Each main wheel of our tracked robot turns on a fixed spindle, on two 6012 bearings (60 x 95 x 18). We need the hub that carries the wheel's drum on them.

Measure from the inboard face of the inner bearing. The bearings fill 0 to 18 and 90 to 108, and a spacer of 68 mm outside diameter stands between their inner rings. The drum has a 248 mm bore and an inner rib, 208 mm inside, whose inboard face is at 60. The rib has six 9 mm holes on a 224 circle, and screws enter from outboard. The drum must run true to the bearings.

Two belts pull on the drum, centred at 18.5 and 113.5. Count on 3,000 N radially at either belt, and 800 N sideways at 150 mm radius. Drive torque bypasses the hub. Four are needed a year.

This is a round part with two bearing seats and one flange, so it is turned from 6061-T6 bar in two set-ups and drilled in a jig.

The barrel is 110 mm outside and 108 long. Each end has a seat of 94.98 for the bearing's outer ring, a light press, because the outer ring turns with the wheel. Between the seats the bore closes to 86. That gives each ring a 4.5 mm shoulder and still clears the 68 mm spacer.

The flange stands at 50 to 60, between the bearings, so the drum's load enters inside their span. Only the outer belt overhangs: at 113.5 it is 14.5 past the outer bearing's middle, which then carries 3,000 × 104.5/90 = 3,480 N. The sideways push adds 800 × 150/90 = 1,330 N.

The flange is 247.92 across and centres the drum in its 248 bore. Six M8 threads pass through its 10 mm thickness.

CAD program (CadQuery, mm):

```python
"""Wheel hub, turned about z, with outboard toward +z. The inner bearing's inboard face, from which the brief measures, is at z = 250."""

import cadquery as cq

HUB_IN, HUB_OUT, HUB_FLANGE, RIB_IN, RIB_PCD = 250, 358, 300, 310, 224
WHEEL_BORE = 248
B6012 = (60, 95, 18)
SLIP = 0.08
PIN_PRESS = 0.02
edge = 0.5

seat, width = B6012[1] - PIN_PRESS, B6012[2]
barrel, bore, flange = 110, 86, WHEEL_BORE - SLIP

disc = (
    cq.Workplane("XY", origin=(0, 0, HUB_FLANGE))
    .circle(flange / 2)
    .extrude(RIB_IN - HUB_FLANGE)
    .edges("%CIRCLE")
    .chamfer(edge)
)

hub = (
    cq.Workplane("XY", origin=(0, 0, HUB_IN))
    .circle(barrel / 2)
    .extrude(HUB_OUT - HUB_IN)
    .edges("%CIRCLE")
    .chamfer(edge)
    .union(disc)
)

# bore and bearing seats
hub = (
    hub.faces(">Z").workplane().hole(bore)
    .faces(">Z").workplane().hole(seat, width)
    .faces("<Z").workplane().hole(seat, width)
)

# lead-in chamfers of the seats, then of the bore
hub = hub.faces("<Z or >Z").edges(cq.selectors.RadiusNthSelector(0)).chamfer(edge)
hub = hub.edges(cq.selectors.RadiusNthSelector(0)).chamfer(edge)

# M8 rib screws; a tapped hole stands at its major diameter
hub = (
    hub.copyWorkplane(cq.Workplane("XY", origin=(0, 0, RIB_IN)))
    .polarArray(RIB_PCD / 2, 0, 360, 6)
    .hole(8, RIB_IN - HUB_FLANGE)
)

result = hub
```
